Piston for a double-acting lift cylinder on a rock breaker.

- Barrel: honed bore of 110 mm.
- Rod: 70 mm, with a flat end chamfered 1.5 mm and tapped M36. The piston is fixed there and must seal on the rod.
- Both stroke ends are hard stops and need cushioning. The cap has a recess of 66.3 mm, 46 mm deep; the gland has a bore of 82.3 mm round the rod.
- The cushions must still pass some oil when it is cold, to keep their pressure under 250 bar.
- Relief pressure is 210 bar on either side: 200 kN push and 119 kN pull.
- The seals are lip seals, 12 mm wide and 7 mm deep, one for each direction.
- 80 pieces a year.

Ductile iron runs safely near a steel bore and turns quickly from continuously cast bar, so I use it although steel would be stronger.

The body is 70 mm long and 109.4 mm across. Two guide strips in grooves near its ends keep the metal off the bore, and two seal grooves lie between them.

The rod sits in a 70 mm socket and an M36 bolt holds it from the cap side. Pushing, 200 kN on the rod's end is 82 MPa. Pulling, 119 kN puts 145 MPa in the bolt. An O-ring groove in the socket seals the rod.

Each face carries its own cushion, 22 mm long: a 66 mm boss for the cap and an 82 mm sleeve for the gland, both with 0.15 mm radial gap and a tapered lead. A slot 6 mm wide and 1.2 mm deep in each lets cold oil past.

CAD program (CadQuery, mm):

```python
"""Main piston."""

import cadquery as cq

LIFT_RAM = (110, 70)  # bore, rod
CUSHION_D = 66
CUSHION_WALL = 6
CUSHION_L = 22
THROTTLE_W, THROTTLE_DEPTH, THROTTLE_END = 6, 1.2, 0.5  # a slot in each passes cold oil, and keeps the cushions under 250 bar
RAM_PISTON_L, RAM_PISTON_PLAY, ROD_SOCKET = 70, 0.6, 20
PISTON_BOLT_D = 36
PISTON_BOLT_SEAT = 15
PISTON_BOLT_ROOM = 56
PISTON_SEALS, WEAR_RINGS, WEAR_RING_W, WEAR_RING_T = (19, 39), (4, 56), 10, 1.5
SOCKET_RING_Z = 60
RAM_SEAL_W = 12
RAM_SEAL_DEPTH = 7
CORD_GROOVE = (6.6, 4)


def half_section(*points):
    """The half section of a turned piece, from (diameter, z) points."""
    return cq.Workplane("XZ").polyline([(d / 2, z) for d, z in points]).close()


def groove(inner, outer, z, width):
    return half_section((inner, z), (outer, z), (outer, z + width), (inner, z + width)).revolve(360, (0, 0), (0, 1))


def seal_groove(d, z, width, depth):
    """A groove in a bore, for a seal that sits on a rod of diameter d."""
    return groove(d - 2, d + 2 * depth, z, width)


def throttles(sleeve):
    """The slots along a piston's boss and sleeve: the radius that each lies on, and the centres of its blind and its open end."""
    blind, clear = THROTTLE_END + THROTTLE_W / 2, CUSHION_L + THROTTLE_W
    return (CUSHION_D / 2, -blind, -clear), (sleeve / 2, RAM_PISTON_L + blind, RAM_PISTON_L + clear)


bore, rod = LIFT_RAM

outside, socket, sleeve, hole = bore - RAM_PISTON_PLAY, rod, rod + 2 * CUSHION_WALL, PISTON_BOLT_D + 1
top, floor = RAM_PISTON_L + CUSHION_L, RAM_PISTON_L - ROD_SOCKET
part = half_section((PISTON_BOLT_ROOM, -CUSHION_L), (CUSHION_D - 2, -CUSHION_L), (CUSHION_D, 6 - CUSHION_L), (CUSHION_D, 0), (outside - 2, 0), (outside, 1),
                    (outside, RAM_PISTON_L - 1), (outside - 2, RAM_PISTON_L), (sleeve, RAM_PISTON_L), (sleeve, top - 6), (sleeve - 2, top), (socket + 2, top),
                    (socket, top - 1), (socket, floor), (hole, floor), (hole, PISTON_BOLT_SEAT), (PISTON_BOLT_ROOM, PISTON_BOLT_SEAT)).revolve(360, (0, 0), (0, 1))
part = part.cut(seal_groove(rod, SOCKET_RING_Z - CORD_GROOVE[0] / 2, *CORD_GROOVE))
for z in PISTON_SEALS:
    part = part.cut(groove(bore - 2 * RAM_SEAL_DEPTH, bore, z, RAM_SEAL_W))
for z in WEAR_RINGS:
    part = part.cut(groove(bore - 2 * WEAR_RING_T, bore, z, WEAR_RING_W))
for radius, blind, clear in throttles(sleeve):
    part = part.cut(
        cq.Workplane("YZ", origin=(radius - THROTTLE_DEPTH, 0, (blind + clear) / 2))
        .slot2D(abs(clear - blind) + THROTTLE_W, THROTTLE_W, 90)
        .extrude(2 * THROTTLE_DEPTH)
    )

result = part
```
